A lead screw pushes a sliding tray of sample tubes back and forth, and this part joins the screw's nut to the tray. Take the tray's top face as zero height. The screw's axis runs 18.8 mm above it, parallel to the travel. The nut has a 22 mm flange with four M3 clearance holes on an 8 mm radius and a 10.2 mm body that reaches 11.5 mm forwards from the flange's seat. In front of the flange's seat 28 mm of tray is free, and it may be tapped there; a wall stands 18 mm to one side of the axis. The drive can push with 120 N either way. Spilt acid may reach it now and then. One per machine, 150 a year.

The nut needs an upright face and the tray a flat one, so this is a plain angle, laser-cut from 3.42 mm stainless steel 316 and folded once. A milled block would do the same for more money. Zinc-plated mild steel would be cheaper but does not meet the need: acid dissolves zinc, so each splash would thin the coat until the steel under it rusts. The stainless sheet is left unplated.

At 28 mm wide it clears the side wall by 4 mm, and its 25 mm foot fits the free length of tray. The upright has a 10.4 mm hole for the nut's body and four tapped M3 holes. The sheet's thickness gives them nearly seven turns, so no loose nuts are needed behind. Stainless screws can seize in stainless threads, so they go in greased.

Two 4.5 mm holes in the foot sit 16 mm forward, beyond the end of the nut's body, where a key reaches them from above. A push of 120 N on a 15.4 mm lever bends the upright with 34 MPa at the fold.

CAD program (CadQuery, mm):

```python
"""Rack nut bracket."""

import cadquery as cq

CLEAR = {3: 3.4, 4: 4.5, 5: 5.5, 6: 6.6, 8: 9}
THIN_PLATE = 4.76

TRAY_FLOOR_Z = 100
TRAY_FLOOR_T = 3.42
BED = TRAY_FLOOR_Z + TRAY_FLOOR_T
MINI_H = 13
RACK_Z = BED + MINI_H + THIN_PLATE
RACK_SCREW_Z = 140
RACK_NUT_FIXINGS = [(-8, -16), (8, -16)]
SMALL_NUT_CIRCLE = 8

width = 28
axis = RACK_SCREW_Z - RACK_Z
over = 13
bore = 10.4
hole_d = 3
fixings = RACK_NUT_FIXINGS
t = TRAY_FLOOR_T  # stainless steel 316, unplated: acid would dissolve zinc
r = round(t)  # inner bend radius
top = axis + over

# Bent sheet
bracket = (
    cq.Workplane("YZ")
    .polyline([(-25, 0), (0, 0), (0, top), (-t, top), (-t, t), (-25, t)])
    .close()
    .extrude(width / 2, both=True)
)
bracket = bracket.edges(cq.selectors.NearestToPointSelector((0, -t, t))).fillet(r)
bracket = bracket.edges(cq.selectors.NearestToPointSelector((0, 0, 0))).fillet(r + t)

# Nut bore and its ring of screw holes
nut_holes = (
    cq.Workplane("XZ", origin=(0, 0, axis))
    .circle(bore / 2)
    .polarArray(SMALL_NUT_CIRCLE, 45, 360, 4)
    .circle(hole_d / 2)
    .extrude(t)
)

# Fixing holes in the foot
fixing_holes = cq.Workplane("XY").pushPoints(fixings).circle(CLEAR[4] / 2).extrude(t)

result = bracket.cut(nut_holes).cut(fixing_holes)
```
